- Fixed side of a robot's wrist joint: it carries the wrist's bearing and holds the toothed ring of the bend gear.
- Datum: the wrist centre; distances run outward along the bend axis.
- Bearing 6710 (50 x 62 x 6), from 23.5 to 29.5 mm, pressed into the wrist. It is preloaded from the far side, so its inner ring needs a stop at 29.5, no wider than 58 mm.
- Forearm prong: bore 54 mm from 31.5 to 39; eight M2.5 threads on a 60 mm circle. Three M3 cover screws pass on the same circle.
- Toothed ring: 50 mm across, 33 to 39; six M3 screws on a 44 mm circle, from outside. A cover 50 across closes the joint from 39.
- The gear's cup, 35.3 mm across, turns inside.
- Loads: 18 N m torque; 650 N across the axis.
- 200 a year.

The gear runs well only if its toothed ring and the wrist's bearing share an axis, so I put both seats in one turned piece.

Outside, a 49.99 mm journal enters the bearing. The step to 53.98 mm at 29.5 is the inner ring's stop, and the same diameter goes on to centre the sleeve in the prong. Inside, a 50.02 mm bore takes the toothed ring down to a shoulder at 33.

The cup needs 35.3 mm while it is round, and a 38 mm bore then gives it 1.35 all round. In the running gear an oval plug spreads the cup by about 0.35 on each side, which leaves 1.0 at its long axis: it still turns free. That bore and the journal leave a 6 mm wall, with the 44 mm screw circle in its middle: each M3 thread has 1.5 mm of metal on both sides. The threads go right through.

A 66 mm flange, 2.5 thick, holds it to the prong. The peak torque is 18 / 0.03 = 600 N at its eight screws, which they hold by friction. 7075 keeps the wrist light.

The part in CadQuery (millimetres):

```python
"""J5 sleeve."""

import cadquery as cq

FORE_OUT = 39
WRIST_HALF = 30

CLEAR = {2.5: 2.9, 3: 3.4}
LEAD_IN = 0.4
SLIP = 0.02

CUP_OD, CUP_PCD, CUP_SCREW = 50, 44, 3  # strain-wave component set with a plain wave generator
CUP_SCREWS = 6
BEARING = {"6710": (50, 62, 6)}
J5_SEAT = 33
WRIST_PILOT, WRIST_PCD, WRIST_FLANGE, BEARING_FACE = 54, 60, FORE_OUT + 2.5, WRIST_HALF - 0.5
J5_BEARING = BEARING_FACE - BEARING["6710"][2]  # the bearing's inner end; preload from the wrist's far side takes out the end play

journal_r = (BEARING["6710"][0] - 0.01) / 2
pilot_r = (WRIST_PILOT - SLIP) / 2
flange_r = (WRIST_PCD + 6) / 2
bore_r = 38 / 2
cup_r = (CUP_OD + SLIP) / 2

# The half section as (radius, z), with its outer corners broken
profile = [
    (journal_r - LEAD_IN, J5_BEARING),
    (journal_r, J5_BEARING + LEAD_IN),
    (journal_r, BEARING_FACE),
    (pilot_r - LEAD_IN, BEARING_FACE),
    (pilot_r, BEARING_FACE + LEAD_IN),
    (pilot_r, FORE_OUT),
    (flange_r - LEAD_IN, FORE_OUT),
    (flange_r, FORE_OUT + LEAD_IN),
    (flange_r, WRIST_FLANGE - LEAD_IN),
    (flange_r - LEAD_IN, WRIST_FLANGE),
    (cup_r + LEAD_IN, WRIST_FLANGE),
    (cup_r, WRIST_FLANGE - LEAD_IN),
    (cup_r, J5_SEAT),
    (bore_r + LEAD_IN, J5_SEAT),
    (bore_r, J5_SEAT - LEAD_IN),
    (bore_r, J5_BEARING + LEAD_IN),
    (bore_r + LEAD_IN, J5_BEARING),
]

blank = cq.Workplane("XZ").polyline(profile).close().revolve(360, (0, 0, 0), (0, 1, 0))

result = (
    blank
    # the flanges' own screws
    .faces(">Z").workplane(origin=(0, 0, WRIST_FLANGE))
    .polarArray(WRIST_PCD / 2, 22.5, 360, 8)
    .hole(CLEAR[2.5], WRIST_FLANGE - FORE_OUT)
    # the covers' screws
    .faces(">Z").workplane(origin=(0, 0, WRIST_FLANGE))
    .polarArray(WRIST_PCD / 2, -90, 180, 3)
    .hole(CLEAR[3], WRIST_FLANGE - FORE_OUT)
    # tapped holes for the cup
    .faces(">Z").workplane(origin=(0, 0, WRIST_FLANGE))
    .polarArray(CUP_PCD / 2, 0, 360, CUP_SCREWS)
    .hole(CUP_SCREW)
)
```
